A striding dinosaur figure needs the load-bearing core of its right foreleg. Take the centre of the foot plate's top face as datum.

The foot plate is level and 90 mm square, with a drain slot from its centre to one edge. The upper end meets the underside of a second level plate of the same size. That plate's centre lies 450 mm to the rear, 335 mm inward and 973 mm up. Both joints are permanent.

Soft foam surrounds the core, with a bore through the foot and ankle that leans with the core and is a 118 mm circle in level section.

Allow 1.5 kN downward at the upper plate: this leg's share of the weight plus a visitor's push. Check it as if the lower end alone held it. Moisture can collect inside the leg. 40 a year.

The two plates are offset by 561 mm sideways, so the leg leans 30° and works mainly in bending. A round tube is equally stiff whichever way the push comes, and it leaves at least 20 mm of room all round, measured square to the tube, in the 118 mm bore.

I take 60 × 3.5 mm tube in S235. Held only at the foot, it sees 1.5 kN × 0.561 m = 840 N·m. The section modulus is 8.3 cm³, which gives 101 MPa, less than half the yield stress.

The length is 1,123 mm between plate centres. Both ends are sawn at 30° and parallel to each other, so they sit flat on the level plates. The cut face is an oval 69 mm long, which leaves at least 10 mm of plate for the weld all round, except at the drain slot.

The tube stays open at the bottom, so water can leave by the plate's slot. It is painted after welding.

The part in CadQuery (millimetres):

```python
"""Right fore post, drawn upright along its own axis z.

The origin is the centre of the foot plate's top face. In the figure the post leans 30 degrees toward its +x side, which brings both cuts level.
"""

import math
import cadquery as cq

NECK_PIVOT = (-950, 0, 1200)
POST_TUBE = (60, 3.5)
PLATE = 8
TRUSS = 50
BASE_TOP = 60
FOOT_Z = BASE_TOP + PLATE
PILLOW_HEIGHT = 42.9
DECK = NECK_PIVOT[2] - PILLOW_HEIGHT - PLATE  # top of the longerons
SHOULDER_X = -560
POST = ((-1010, 600, FOOT_Z), (SHOULDER_X, 265, DECK - 2 * TRUSS - PLATE))


def slant(a, b):
    """Degrees by which the line from a to b leans from upright."""
    return math.degrees(math.acos((b[2] - a[2]) / math.dist(a, b)))


def sawn(size, length, start=0, end=0):
    """A length of tube along z from 0, its ends mitred about y."""
    width, wall = size
    low = width * math.tan(math.radians(start))
    high = width * math.tan(math.radians(end))
    tube = (
        cq.Workplane("XY", origin=(0, 0, -width))
        .circle(width / 2)
        .circle(width / 2 - wall)
        .extrude(length + 2 * width)
    )
    between_cuts = (
        cq.Workplane("XZ")
        .polyline([(-width, -low), (width, low), (width, length + high), (-width, length - high)])
        .close()
        .extrude(width, both=True)
    )
    return tube.intersect(between_cuts)


result = sawn(POST_TUBE, math.dist(*POST), slant(*POST), slant(*POST))
```
